- Base plate of a 1 m rolling robot for dry rooms; 500 a year.
- Datum: midway between the leg posts, y to the rear, underside 24 mm above the floor. All points repeat at −x.
- Leg posts 20 x 40: M5 at (72.2, ±10).
- Wheel drives: guide posts, M5, at (103, −10) and (103, 100); wheels 125 x 24 at (135, 45).
- Castors at (139, −112) and (0, 188) sweep 49 mm radius. Bracket screws M4: (102.9, −50.5), (77.5, −75.9), (69, 178), (69, 198).
- Battery 151 x 65 at (0, 102.5) passes through; tray screws M4: (100, 80), (100, 125).
- Circuit board 112 x 92 at (0, −28) passes through; tray screws M4: (45, −82), (45, 26).
- Cover screws M5: (16, −96), (183, −66), (118, 172).
- Floor sensors look down at (180, −153), (146, 132), (70, 215); M2 screws 15 mm either side, in lines at 45°, 90° and 0° to the x axis.
- Tail castor pushes up 80 N at y 211.

Everything in the base hangs on one set of hole positions, so one flat plate, laser cut in a single program, holds them better than a frame of several pieces. It is 4.76 mm of 5052-H32. M4 threads get almost seven turns in that thickness, so brackets and trays need no nuts. The laser can't cut the twelve M2 holes, whose 1.6 mm cores are a third of that thickness: it marks their centres, and they are drilled.

The outline is what the moving parts leave over. Wheels stand in side notches, front castors swivel in 50 mm radius cut-outs, and narrow horns reach round these to carry the toe sensors. The rear is open for battery and tail castor, between two arms. The board's opening is 116 x 96 mm, 2 mm clear all round.

The arms are narrowest beside the battery, 28 mm, less a 4 mm tray hole at y 80. There 80 N × 131 mm, shared by two, gives 5.2 N m each. Divided by 24 × 4.76²/6 = 91 mm³ that is 58 MPa, well under the sheet's yield of about 190 MPa. Outline corners have 4 mm radii, except the four where the front castors' cut-outs run out through the front edge. Those are square as drawn, and must be blunted before anyone handles the plate.

The part in CadQuery (millimetres):

```python
"""Chassis."""

import math

import cadquery as cq

SHOULDER_X = 146
WHEEL_Y = 45
RIM_Z = 24
CLEAR = {2: 2.4, 2.5: 2.9, 3: 3.4, 4: 4.5, 5: 5.5}
PLATE_T = 4.76
HOUSING_END = 59
CHASSIS_Z = RIM_Z + PLATE_T
POST = (20, 40)
SIDE_X = SHOULDER_X - HOUSING_END  # outer face of the torso's side plates, which are screwed to the leg posts' outer sides
POST_X, POST_Y = SIDE_X - PLATE_T - POST[0] / 2, POST[1] / 2
SENSOR_HOLES = 30
SENSOR_EYE = 8
CHASSIS_EDGE = [(100, -106), (150, -140), (163, -172), (174, -167), (186, -158), (196, -144), (200, -127), (200, -108), (194, -56), (172, -22), (121, -22), (121, 112), (158, 112), (152, 150), (128, 190),
                (88, 223), (50, 223), (50, 137), (93, 137), (93, 68)]
COVER_SCREWS = [(16, -96), (183, -66), (118, 172)]
CASTOR_AT, CASTOR_TURN, TAIL_Y, CASTOR_BAY = (139, -112), 45, 188, 50
CASTOR_FOOT_HOLES = [(69, -18), (69, 18)]
TAIL_FOOT_HOLES = [(69, -10), (69, 10)]
GUIDE_X = 103
GUIDE_Y = 55
TRAY_SCREWS = [(100, 80), (100, 125)]
POWER_BOARD = (112, 92)
POWER_Y = -28
POWER_TRAY_HOLES = (90, 108)
POWER_ROOM = 2
CLIFF_SENSORS = dict(toe=(180, -153, 45), side=(146, 132, 90), tail=(70, 215, 0))


def paired(points):
    return [(side * x, v) for x, v in points for side in (1, -1)]


def across(half):
    """A half outline and its mirror image, in one run."""
    return [(-x, v) for x, v in half[::-1] if x] + list(half)


def grid(wide, high):
    return paired([(wide / 2, high / 2), (wide / 2, -high / 2)])


def placed(points, at, turn=0):
    """Points turned about the origin, then moved to a place."""
    c, s = math.cos(math.radians(turn)), math.sin(math.radians(turn))
    return [(at[0] + x * c - y * s, at[1] + x * s + y * c) for x, y in points]


def rounded(points, r):
    """An outline with all its corners rounded."""
    return cq.Sketch().polygon([*points, points[0]]).vertices().fillet(r).reset()


CLIFF_EYES = paired([(x, y) for x, y, _ in CLIFF_SENSORS.values()])
SENSOR_SCREWS = paired([p for x, y, turn in CLIFF_SENSORS.values() for p in placed([(SENSOR_HOLES / 2, 0), (-SENSOR_HOLES / 2, 0)], (x, y), turn)])
POST_ENDS = paired([(POST_X, y) for y in (-POST_Y / 2, POST_Y / 2)])
CASTOR_FEET = paired(placed(CASTOR_FOOT_HOLES, CASTOR_AT, 90 + CASTOR_TURN) + placed(TAIL_FOOT_HOLES, (0, TAIL_Y)))
GUIDES = paired([(GUIDE_X, WHEEL_Y - GUIDE_Y), (GUIDE_X, WHEEL_Y + GUIDE_Y)])

power_bay = (
    cq.Workplane("XY", origin=(0, POWER_Y, RIM_Z))
    .rect(*(size + 2 * POWER_ROOM for size in POWER_BOARD))
    .extrude(PLATE_T)
    .edges("|Z")
    .fillet(5)
)

chassis = (
    cq.Workplane("XY", origin=(0, 0, CHASSIS_Z))
    .placeSketch(rounded(across(CHASSIS_EDGE), 4))
    .extrude(-PLATE_T)
    .cut(power_bay)
    .pushPoints(paired([CASTOR_AT]))
    .hole(2 * CASTOR_BAY)
    .pushPoints(POST_ENDS + paired(COVER_SCREWS) + GUIDES)
    .hole(CLEAR[5])
    .pushPoints(CLIFF_EYES)
    .hole(SENSOR_EYE)
    .pushPoints(paired(TRAY_SCREWS) + CASTOR_FEET + placed(grid(*POWER_TRAY_HOLES), (0, POWER_Y)))
    .hole(4)
    .pushPoints(SENSOR_SCREWS)
    .hole(2)
)

result = chassis
```
